Under each side beam of a tracked vehicle, six cross sleeves of 38 mm diameter hold the rollers' axles, and this piece must hold them in line. From the front axle they lie at 0, 195, 390, 585, 780 and 1,065 mm, all 19 mm below the beam's flat underside, which runs from 100 mm ahead of the front axle to 20 mm behind the last. The belt's guide horns pass on both sides, 30 mm apart, and the belt's inner face lies 59.5 mm below the axles. A stone may lift the belt between rollers, and it must then slide, not catch. Sprocket teeth in the same plane sweep a 148.5 mm radius about a point 155 mm behind and 107 mm above the last axle. One sleeve may take 3,450 N upward; 240 pieces a year.

One plate on edge does this, and a laser puts all six seats in line in a single cut. S235 welds well, and 10 mm leaves 10 mm to the horns on each side.

The seats are 38.3 mm holes. A 38 mm sleeve just touches the beam, so the 3,450 N goes straight into it. The holes would break out of the top edge in thin points, so I open each with a 26 mm notch.

The lower edge lies 30 mm under the axles. A lifted belt meets it after 29.5 mm and slides along it. At the front the edge rises at 30°, and both lower corners have a 30 mm radius, so the belt meets no corner. The tail ends 30 mm behind the last axle, with its upper corner cut off, which keeps it over 12 mm from the sprocket's teeth.

The model, in FreeCAD:

```python
"""Keel. Hangs the axle sleeves under the beam. It runs between the track's horns, and a track that a stone lifts slides on its edge before they reach the beam. X runs to the rear, with the front axle at X = -475, and Y runs up from the axles."""

from math import cos, radians, sin, sqrt, tan
import FreeCAD as App
import Part
from FreeCAD import Vector

TRACK_IN = 10
LUG_TOP = 25.5
SINK = 0.5
WHEEL_D, ROLLERS, ROLLER_PITCH, FIRST_ROLLER = 120, 6, 195, -475
ROLLER_Z = LUG_TOP + TRACK_IN - SINK + WHEEL_D / 2
LAST_ROLLER = 590  # close to the sprocket, under the weight of drives and batteries
ROLLER_YS = [*(FIRST_ROLLER + k * ROLLER_PITCH for k in range(ROLLERS - 1)), LAST_ROLLER]
BEAM = (60, 60, 4)
BEAM_Z = 144
BEAM_FRONT = -575
BEAM_BOTTOM = BEAM_Z - BEAM[1] / 2
KEEL_T, KEEL_R, KEEL_RAMP, KEEL_NOTCH = 10, 30, 30, 26  # its edge lies KEEL_R under the axles, and rises at KEEL_RAMP degrees in front
SLEEVE_HOLE = 38.3

top, nose, tail, ramp = BEAM_BOTTOM - ROLLER_Z, BEAM_FRONT + 5, LAST_ROLLER + KEEL_R, radians(KEEL_RAMP)


def line(*points):
    return Part.makePolygon([Vector(x, y, 0) for x, y in points]).Edges


def arc(*points):
    return [Part.Arc(*[Vector(x, y, 0) for x, y in points]).toShape()]


# the lower corners are rounded with KEEL_R, about centres at the height of the axles
foot = nose + (top - 4 + KEEL_R) / tan(ramp)
front = foot + KEEL_R * tan(ramp / 2)
rear = tail - KEEL_R
ramp_end = (front - KEEL_R * sin(ramp), -KEEL_R * cos(ramp))

outline = line((nose, top), (nose, top - 4), ramp_end)
outline += arc(ramp_end, (front - KEEL_R * sin(ramp / 2), -KEEL_R * cos(ramp / 2)), (front, -KEEL_R))
outline += line((front, -KEEL_R), (rear, -KEEL_R))
outline += arc((rear, -KEEL_R), (rear + KEEL_R * sin(radians(45)), -KEEL_R * cos(radians(45))), (tail, 0))
outline += line((tail, 0), (tail, 4), (tail - 10, top))

# sleeve holes, each open to the top through a notch
r, w = SLEEVE_HOLE / 2, KEEL_NOTCH / 2
h = sqrt(r**2 - w**2)
last = (tail - 10, top)
for y in reversed(ROLLER_YS):
    outline += line(last, (y + w, top), (y + w, h))
    outline += arc((y + w, h), (y, -r), (y - w, h))
    outline += line((y - w, h), (y - w, top))
    last = (y - w, top)
outline += line(last, (nose, top))

keel = Part.Face(Part.Wire(outline)).extrude(Vector(0, 0, KEEL_T))

result = keel
Part.show(result)
```
